This piece ties the tops of a toy robot's chest and back plates together and carries the pivot on which the head rocks sideways.

Measured from the pivot's centre, midway between the plates and at mid-thickness of this piece:
- Plates: inner faces 11.25 ahead and behind, 3 mm thick, with level slots 9.9 wide and 3.2 high.
- Neck: 6 thick, rounded to radius 3.5 about the pivot, swinging 16 degrees each way. At each end of the swing a shoulder comes down flat, 1.5 above the pivot, from 4.1 to 7.2 out to the side.
- Pivot pin: diameter 2, 12 long, fore and aft. It must not creep out.
- Two lugs hold the pin: 3 thick, 7 wide, inner faces 3.4 from the centre.
- The plates' outline is 10.1 to each side here; stay within it.
- Load: 1.4 N upward when the robot is lifted by its head.
- Quantity: 20,000 a year.

The neck has to swing through the piece and still land on it. An opening 9 wide gives the 3.5 radius 1 mm on each side and leaves the shoulders a landing from 4.5 to 7.2. Fore and aft it is 6.8 long, up to the lugs' inner faces, so the neck has 0.4 on each side.

At both ends the opening steps in to a slot 6.9 wide, 0.1 under the lug, which presses in and is glued. The slots end 6.5 from the centre and the pin at 6.0. Solid wood thus shuts in both ends of the pin, and it needs no head or clip.

Laser-cut 3 mm plywood matches the plates' slots. The body is 19 x 22.5, inside their outline, with tabs 10 wide that press into both plates. Beside the opening 10 mm of width remains: 1.4 N at mid-span gives 1.4 x 22.5/4 = 7.9 N mm, or 0.5 MPa.

CAD program (CadQuery, mm):

```python
"""Bridge. Origin in the middle of its underside, 1.5 below the pivot's centre; y runs fore and aft, z up."""

import cadquery as cq

PLY = 3  # sanded sheet, within 0.15
PLY_PLAY = 0.2  # a slot is this much wider than the sheet, whose thickness scatters
GRIP = 0.1  # a slot is this much shorter than its tab
LEAD_IN = 0.3
BOX_D = 22.5
TORSO_GAP = BOX_D  # chest and back lie on the TT gearmotor
WIDE_TAB = 10
BRIDGE_W = 19
NECK_PLIES = 2
NECK_PLAY = 0.4
NECK_LUG_TAB = 7
NECK_OPENING_W, NECK_OPENING_L = 9, NECK_PLIES * PLY + 2 * NECK_PLAY


def tab_slot(length):
    """The cutter of the slot for a tab of that length, along x."""
    return cq.Workplane("XY").rect(length - GRIP, PLY + PLY_PLAY).extrude(PLY)


def tongue(width, length):
    """A strip along y whose two ends are tabs, their corners broken to find the slots."""
    return cq.Workplane("XY").rect(width, length).extrude(PLY).edges("|Z").chamfer(LEAD_IN)


slot_y = (NECK_OPENING_L + PLY) / 2

bridge = (
    cq.Workplane("XY")
    .rect(BRIDGE_W, TORSO_GAP)
    .extrude(PLY)
    .union(tongue(WIDE_TAB, TORSO_GAP + 2 * PLY))
    .cut(cq.Workplane("XY").rect(NECK_OPENING_W, NECK_OPENING_L).extrude(PLY))  # the neck rocks in it
    .cut(tab_slot(NECK_LUG_TAB).translate((0, -slot_y, 0)))
    .cut(tab_slot(NECK_LUG_TAB).translate((0, slot_y, 0)))
)

result = bridge
```
